Reading lamp shade, 20,000 a year. Depths are from the top of the shade.

- It is clamped at the top between a cover whose mouth is 56 mm across and a ring with a 54 mm flange. The ring screws onto a 40 mm lampholder barrel, which passes through the shade.
- Bulb: A19, 60 W, 60 mm across at a depth of 85 mm, ending at 114.7. It must end at least 10 mm inside the shade.
- The rim may be up to 170 mm across.
- It hangs at the end of a long arm, so every gram counts.
- Guests take hold of the rim to aim the light; there must be no sharp edge.
- Dark outside, light inside, dry rooms.

Heat asks for thin metal. The sheet as drawn is 0.8 mm steel, DC01, about 0.31 kg in all. That is over twice the weight it need be: 1 mm aluminium, such as EN AW-1050A, stands the heat and spins as well, and comes to about 0.13 kg. Change the sheet to that, with SHELL_T = 1, before the shade is made. An open cone can be spun over one former and slips off it, which suits 20,000 a year without a set of drawing dies.

The bulb ends at 114.7 mm, so a height of 130 hides it by 15. The cone's sides lean 17.2 degrees and open to 152 mm at the rim. Beside the bulb's widest part this leaves about 28 mm of air.

The top is flat, with a 41 mm hole that passes the barrel with 1 mm to spare. The flat reaches 61 mm across, so both clamping faces lie on it. A 3 mm corner leads into the cone.

The rim is rolled outward through 285 degrees into a bead 4.5 mm thick. It buries the cut edge and stiffens the sheet where hands hold it. The inside is painted in a lighter colour.

CAD program (FreeCAD, mm):

```python
"""Shade, drawn upside down: its top is at z = 0, and z is the depth."""

import FreeCAD as App
import Part
from FreeCAD import Vector
from math import cos, radians, sin

SHADE_D, SHADE_H, SHADE_ANGLE, SHADE_CORNER, CURL_R = 152, 130, 17.2, 3, 2.25
SHELL_T = 0.8
SHADE_HOLE = 41
CURL = 285


def polar(centre, radius, angle):
    """Point on a circle, as (radius, depth) of the shade."""
    a = radians(angle)
    return Vector(centre[0] + radius * cos(a), 0, centre[1] + radius * sin(a))


# Centres of the rolled rim and of the rounded corner between flat top and cone
curl = (SHADE_D / 2 - CURL_R, SHADE_H - CURL_R)
slope = radians(SHADE_ANGLE)
across = SHADE_CORNER - SHELL_T + CURL_R
corner = (
    curl[0] - (across + (curl[1] - SHADE_CORNER) * sin(slope)) / cos(slope),
    SHADE_CORNER,
)

corner_in, curl_out = SHADE_CORNER - SHELL_T, CURL_R - SHELL_T
corner_mid = -(90 + SHADE_ANGLE) / 2
curl_start = 180 - SHADE_ANGLE
curl_mid, curl_end = curl_start - CURL / 2, curl_start - CURL

# Flat top, cone and rolled rim: up the shade's inside, back down its outside
p1 = Vector(SHADE_HOLE / 2, 0, SHELL_T)
p2 = Vector(corner[0], 0, SHELL_T)
p3 = polar(corner, corner_in, -SHADE_ANGLE)
p4 = polar(curl, CURL_R, curl_start)
p5 = polar(curl, CURL_R, curl_end)
p6 = polar(curl, curl_out, curl_end)
p7 = polar(curl, curl_out, curl_start)
p8 = polar(corner, SHADE_CORNER, -SHADE_ANGLE)
p9 = Vector(corner[0], 0, 0)
p10 = Vector(SHADE_HOLE / 2, 0, 0)

profile = [
    Part.LineSegment(p1, p2),
    Part.Arc(p2, polar(corner, corner_in, corner_mid), p3),
    Part.LineSegment(p3, p4),
    Part.Arc(p4, polar(curl, CURL_R, curl_mid), p5),
    Part.LineSegment(p5, p6),
    Part.Arc(p6, polar(curl, curl_out, curl_mid), p7),
    Part.LineSegment(p7, p8),
    Part.Arc(p8, polar(corner, SHADE_CORNER, corner_mid), p9),
    Part.LineSegment(p9, p10),
    Part.LineSegment(p10, p1),
]
face = Part.Face(Part.Wire([curve.toShape() for curve in profile]))
result = face.revolve(Vector(0, 0, 0), Vector(0, 0, 1), 360)
Part.show(result)
```
